At the middle of a touch probe's moving cage, this piece holds the inner ends of three contact pins and the stem that centres the stylus. Heights are from its lower end, which is level with the floor's underside.

- Pins: hardened steel, 3 mm across with 0.3 mm chamfers, radial at 120°, axes 6 mm up, inner ends at radius 3.5 mm. They must be held firmly, and insulated from each other and from the stem.
- Stem: an M3 × 25 brass pan-head screw on the axis, head 5.6 mm across and 2.4 mm high; its end must stand 16 mm below the datum.
- It passes through a 15 mm hole in the floor and a 13.2 mm hole in the disc that carries the pins.
- The cage lifts 4 mm and tilts 3.4°. This piece ends the lift against a flat face 18 mm up.
- Ten a year.

Pins pressed into an insulator call for a plastic that yields without cracking. Acetal does, and it turns and taps cleanly from rod.

The hub is 13 mm across, 1 mm clear of the floor's hole all round. It is 14 mm high, which leaves the 4 mm of lift before it strikes the face above.

The pin holes are cross-drilled in an indexing jig, 2.9 mm wide for a press of 0.1 mm, and 2.85 mm deep. Each pin stops on the cone that the drill leaves, which sets its inner end at 3.5 mm. The cone's point is at radius 2.8 mm, so 1.3 mm of acetal remains to the M3 thread.

The stem's head must seat 25 − 16 = 9 mm up. A 6 mm counterbore from the top, 5 mm deep, puts it there and sinks the head well below the striking face. The thread below is 9 mm long.

The model, in build123d:

```python
"""Hub. z = 0 at its lower end. It hangs on the three pins, and keeps them apart."""

import math
from build123d import *

SHEET = 3
WAYS = 3
STEP = 360 // WAYS
SEAT_START = STEP // 2
POST_ANGLES = [STEP * k for k in range(WAYS)]
SEAT_ANGLES = [SEAT_START + a for a in POST_ANGLES]
CHAMFER = 0.5
DRILL_ANGLE = 118
M3 = 3
DRUM_H = 21
CEILING = DRUM_H - SHEET
PIN_Z = 6  # the pins' axes lie in the carrier's underside
LIFT = 4
HUB_D, HUB_TOP = 13, CEILING - LIFT  # the top disc stops it
STEM_HEAD_D = 6
STEM_SEAT_Z = 9
PIN_HOLE_D, PIN_HOLE_DEPTH = 2.9, 2.85  # 0.1 press in acetal; the pin stops on the drill's cone
UP = (Align.CENTER, Align.CENTER, Align.MIN)
DOWN = (Align.CENTER, Align.CENTER, Align.MAX)


def polar(r, angle):
    return r * math.cos(math.radians(angle)), r * math.sin(math.radians(angle))


def drill_point(d):
    return d / 2 / math.tan(math.radians(DRILL_ANGLE / 2))


with BuildPart() as hub:
    Cylinder(HUB_D / 2, HUB_TOP, align=UP)
    chamfer(hub.edges().filter_by(GeomType.CIRCLE), CHAMFER)
    with Locations((0, 0, HUB_TOP)):
        CounterBoreHole(M3 / 2, STEM_HEAD_D / 2, HUB_TOP - STEM_SEAT_Z)
    for angle in SEAT_ANGLES:
        with Locations(Plane((*polar(HUB_D / 2 - PIN_HOLE_DEPTH, angle), PIN_Z), z_dir=(*polar(1, angle), 0))):
            Cylinder(PIN_HOLE_D / 2, HUB_D / 2, align=UP, mode=Mode.SUBTRACT)
            Cone(0, PIN_HOLE_D / 2, drill_point(PIN_HOLE_D), align=DOWN, mode=Mode.SUBTRACT)

result = hub.part
```
